The left side of a robot's shoulder needs a cover that keeps glue mist off the joint's screws and finishes the arm's shape. Measure from the shoulder axis and the arm's middle plane.

The cast ear ends in a flat face 100 out. On it sits a round aluminium plate, 166 across and 9 thick, with eight M8 screw heads standing 8 mm proud on a 55 circle. Four M4 threads in that plate, at 54.5 up and down by 54.5 fore and aft, are yours to use. The casting has a ledge 96 below the axis where the cover ends. Its painted skin, about 95 ahead, behind and above the axis, should run on over the cover without a step, bulging to 129 out.

Nothing loads it but a hand or a cleaning cloth. It comes off for service. Sixty a year.

The outside is a free curve and the load is next to nothing. At 60 a year a mould wouldn't pay, so the cover is printed in PA12 powder and painted like the casting.

It's a shell with a 2.5 mm wall that continues the casting's skin from the ear's face at 100 to 129 out. Inside, the M8 heads end at 117, and the shell stays about 7 mm clear of them at the nearest place.

Four 11 mm bosses stand on the round plate, at 109, where the threads are. The M4 heads are sunk, with 5 mm of nylon under them, so the screws clamp solid posts and don't bend the shell.

At the bottom it stops 0.5 mm short of the casting's ledge. That gap takes up the tolerance of print and casting.

CAD program (build123d, mm):

```python
"""Swing cover left. X is up from the shoulder axis, Z is back, and Y = 0 is the arm's middle plane; the cover lies on -Y, the left as seen from in front of the arm."""

import math
from bisect import bisect
from collections import namedtuple
from functools import cache
from itertools import accumulate
from build123d import *

COVER_WALL = 2.5
SEAM = 0.5
DRAFT = math.tan(math.radians(1.5))
SWING_ROWS = [(-170, -106, 106, -106, 106, 2, 0), (-142, -106, 106, -105, 106, 2, 0), (-113, -109, 109, -93, 103, 2.5, 0), (-85, -116, 116, -87, 96, 3.4, 0),
              (-60, -122, 122, -88, 93, 4.6, 0), (-30, -127, 127, -92, 94, 7, 0), (1, -129, 129, -95, 95, 10, 0), (96, -129, 129, -95, 95, 10, 0)]
SWING_ENDS = dict(end=(94, "y"))
Fork = namedtuple("Fork", "axis slot floor face cover bore plate circle count screw sleeve cover_screws")
SHOULDER = Fork(0, 52, -100, 100, -96, 140, 166, 154, 12, 5, 120, [(x, z) for x in (-54.5, 54.5) for z in (-54.5, 54.5)])
PLATE_T = 9
SWING_COVER_SCREWS = 119
COVER_BOSS, COVER_SEAT = 11, 5  # screw bosses in the covers


def loft_section(x, y0, y1, z0, z1, n, mid, slope):
    """The outline across X at x: y0 to y1 wide at height mid, z0 to z1 high. n: 2 an ellipse, 6 nearly square. Both halves lean in from mid by slope, the draft."""
    y, half, edges = (y0 + y1) / 2, (y1 - y0) / 2, []
    for high in (z1 - mid, z0 - mid):
        lean = min(slope * abs(high), 0.6 * half)
        turns = [k * math.pi / 400 for k in range(401)]
        rise = [abs(math.sin(t)) ** (2 / n) if 0 < k < 400 else 0 for k, t in enumerate(turns)]
        fine = [(y + (half - lean * r) * math.copysign(abs(math.cos(t)) ** (2 / n), math.cos(t)), mid + high * r) for t, r in zip(turns, rise)]
        run = [0, *accumulate(math.dist(a, b) for a, b in zip(fine, fine[1:]))]
        spots = [(bisect(run, s := run[-1] * k / 12) - 1, s) for k in range(1, 12)]
        points = [fine[0], *([a + (b - a) * (s - run[i]) / (run[i + 1] - run[i]) for a, b in zip(fine[i], fine[i + 1])] for i, s in spots), fine[-1]]
        ways = [Vector(0, -lean, way * high).normalized() * (run[-1] / 12) for way in (1, -1)]
        edges.append(Edge.make_spline([Vector(x, *p) for p in points], ways, parameters=list(range(13)), scale=False))
    return Wire(edges)


def barrel_rows(row, depth, about):
    """Rows that close an end over depth, as a barrel about "y" or "z"."""
    x, y0, y1, z0, z1, n, mid = row
    y, out = (y0 + y1) / 2, []
    for f in (0.12, 0.2, 0.3, 0.4, 0.5, 0.6, 0.7, 0.8, 0.87, 0.93, 0.97, 0.99, 1):
        rim = (1 - (1 - f * f) ** (n / 2)) ** (1 / n)
        fy, fz = (rim, f) if about == "y" else (f, rim)
        out.append((x + depth * (1 - math.sqrt(1 - f * f)), y + (y0 - y) * fy, y + (y1 - y) * fy, mid + (z0 - mid) * fz, mid + (z1 - mid) * fz, n, mid))
    return out


def even_rows(rows):
    """Rows at even steps, on curves that pass through the given ones and never overshoot them."""
    steps = [math.hypot(b[0] - a[0], max(abs(v - u) for u, v in zip(a[1:5], b[1:5]))) for a, b in zip(rows, rows[1:])]
    rates = [[(v - u) / h for u, v in zip(a, b)] for a, b, h in zip(rows, rows[1:], steps)]
    slopes = [rates[0], *([2 * p * q / (p + q) if p * q > 0 else 0 for p, q in zip(a, b)] for a, b in zip(rates, rates[1:])), rates[-1]]
    out, count = [], min(max(round(sum(steps) / 15), 12), 48)
    for i in range(count):
        s, k = i * sum(steps) / (count - 1), 0
        while k < len(steps) - 1 and s > steps[k]:
            s, k = s - steps[k], k + 1
        t, h = s / steps[k], steps[k]
        out.append([(1 + 2 * t) * (1 - t) ** 2 * a + t * (1 - t) ** 2 * h * p + t * t * (3 - 2 * t) * b + t * t * (t - 1) * h * q for a, b, p, q in zip(rows[k], rows[k + 1], slopes[k], slopes[k + 1])])
    return out


def body(rows, wall=0, start=None, end=None):
    """A smooth solid along X through the rows; with a wall, the room inside it. start, end: (radius, "y" or "z") closes that end as a barrel."""
    def slope(k, i):
        a, b = rows[max(k - 1, 0)], rows[min(k + 1, len(rows) - 1)]
        return (b[i] - a[i]) / (b[0] - a[0])

    laid = [(r[0], *(r[i] + wall * math.hypot(1, slope(k, i)) * (1 if i % 2 else -1) for i in range(1, 5)), *r[5:]) for k, r in enumerate(rows)]
    for way, how in ((1, start), (-1, end)):
        first, *rest = laid[::way]
        first = (first[0] + way * (wall if how else -bool(wall)), *first[1:])
        laid = ((barrel_rows(first, way * (how[0] - wall), how[1]) if how else [first]) + rest)[::way]
    laid = even_rows(laid)
    near = [(laid[max(k - 1, 0)], laid[min(k + 1, len(laid) - 1)]) for k in range(len(laid))]
    steep = [min(math.hypot(1, max(abs(b[1] - a[1]), abs(b[2] - a[2])) / (b[0] - a[0])), 4) for a, b in near]
    return Solid.make_loft([loft_section(*r, DRAFT * s) for r, s in zip(laid, steep)])


def block(x0, x1, y0, y1, z0=-200, z1=200):
    """A block between the given faces."""
    (x0, x1), (y0, y1), (z0, z1) = sorted((x0, x1)), sorted((y0, y1)), sorted((z0, z1))
    return Solid.make_box(x1 - x0, y1 - y0, z1 - z0, Plane((x0, y0, z0)))


CLEAR = {3: 3.4, 4: 4.5, 5: 5.5, 6: 6.6, 8: 9, 10: 11, 12: 13.5}
COUNTERBORE = {3: 6.5, 4: 8, 5: 10, 6: 11, 8: 15, 10: 18, 12: 20}
CUT, KEEP = Mode.SUBTRACT, Mode.INTERSECT


def pose(origin, z=(0, 0, 1), x=None):
    """A place with its z and x axes along the given directions."""
    return Location(Plane(origin, x_dir=x or ((0, 1, 0) if abs(z[0]) > 0.9 else (1, 0, 0)), z_dir=z))


def corners(width, height):
    return [(a * width / 2, b * height / 2) for a in (-1, 1) for b in (-1, 1)]


def chamfered(points):
    """The corner points of an outline; a third number breaks that corner by so much."""
    out = []
    for before, (*here, size), after in zip(points[-1:] + points, [(*p, 0)[:3] for p in points], points[1:] + points[:1]):
        for other in (before[:2], after[:2]) if size else (None,):
            out.append(tuple(h + (o - h) * size / math.dist(here, other) for h, o in zip(here, other)) if other else tuple(here))
    return out


def half_section(points):
    """The face that is revolved about z, from (diameter, z) corners."""
    return Face(Wire.make_polygon([(r, 0, z) for r, z in chamfered([(p[0] / 2, *p[1:]) for p in points])]))


def round_tool(points):
    return Solid.revolve(half_section(points), 360, Axis.Z)


def hole(diameter, depth, above=0):
    """A flat-ended hole from z = 0 down."""
    return round_tool([(0, above), (diameter, above), (diameter, -depth), (0, -depth)])


def counterbored(size, grip, above=40):
    """A clearance hole from the head's seat at z = 0 down, with room for the head above it."""
    return round_tool([(0, above), (COUNTERBORE[size], above), (COUNTERBORE[size], 0), (CLEAR[size], 0), (CLEAR[size], -grip), (0, -grip)])


def pattern(tool, spots=((0, 0),), at=Location()):
    """Copies of a cutter at the spots of a plane."""
    return [tool.moved(at * Pos(*spot)) for spot in spots]


def side_of(sign, y, x=0):
    """A plane across a fork's axis at Y = sign * y, looking outward."""
    return pose((x, sign * y, 0), (0, sign, 0), (1, 0, 0))


def across(sign, spots):
    """Spots given as (X, Z), in the plane of side_of."""
    return [(x, -sign * z) for x, z in spots]


def cover_room(fork, sign, inset=0):
    return block(fork.cover + inset, fork.axis + 150, sign * fork.face, sign * 200)


def cover_spots(fork, sign):
    return across(sign, corners(SWING_COVER_SCREWS, SWING_COVER_SCREWS) if fork is SHOULDER and sign > 0 else fork.cover_screws)


def fork_cover(rows, ends, fork, sign, lift=0):
    """The cap that a fork's outer body leaves beyond one seat, hollow, with four screw bosses; lift: they stand on the output plate."""
    spots, seat = cover_spots(fork, sign), side_of(sign, fork.face + lift)
    with BuildPart() as hollow:
        add(cover_inside(tuple(rows), **ends))
        add(block(fork.cover + SEAM + COVER_WALL, fork.axis + 150, sign * (fork.face - 5), sign * 200), mode=KEEP)
        add(pattern(hole(COVER_BOSS, 0 if lift else 10, 60), spots, seat), mode=CUT)
    with BuildPart() as cover:
        add(skin(tuple(rows), **ends))
        add(cover_room(fork, sign, SEAM), mode=KEEP)
        add(hollow.part, mode=CUT)
        add(pattern(counterbored(4, COVER_SEAT + 0.5), spots, seat * Pos(0, 0, COVER_SEAT)), mode=CUT)
    return cover.part


@cache
def skin(rows, **ends):
    return body(rows, **ends)


@cache
def cover_inside(rows, **ends):
    return body(rows, COVER_WALL, **ends)


@cache
def make_swing_cover_left():
    return fork_cover(SWING_ROWS, SWING_ENDS, SHOULDER, -1, PLATE_T)


result = make_swing_cover_left()
```
